A robot is carried by fork truck in two steel pockets, one on each side, each welded to an upright plate. The tines push up against the pocket's roof, and the joint to the plate needs stiffening from above, at two places a side. Sizes count from the corner where roof and plate meet: u outward, v up.
- Pocket: 200 wide, its edge next to the plate rounded to 12, with a weld along it.
- Plate: 20 thick, from v = -78 up to 54.
- Screw heads of 24 on the plate, the nearest 45 along it from the stiffener's middle.
- Load: 8.9 kN a side, at u = 100. A crooked lift may put all of it on one stiffener.
- Pocket and plate are of S355.
- 2,000 a year.

Pushing up at 100 from the plate tries to fold the pocket's top against it: 8,900 x 0.1 = 890 N m. From the middle of the stiffener's contact with the plate to the plate's lower edge there are 110 mm, so the stiffener takes about 8.1 kN. On that contact of 40 x 10 this is 20 MPa, even when it works alone.

So strength asks for little, and welding sets the shape. Ten millimetres of S355, the grade of its neighbours, stands up by itself while it is tacked. The inner corner is cut off by 12, to pass over the pocket's rounded edge and the seam along it. The foot runs out to 170, past the load. The height is 52, which leaves a ledge of 2 under the plate's top.

The far end is 6 high and the top by the plate 8 wide, so no sharp point burns away at the seam's end. It is one laser cut, with nothing to machine.

The model, in CadQuery:

```python
"""Pocket gusset."""

import cadquery as cq

GUSSET_T = 10

result = (
    cq.Workplane("XY")
    .polyline([(12, 0), (170, 0), (170, 6), (8, 52), (0, 52), (0, 12)])
    .close()
    .extrude(GUSSET_T)
)
```
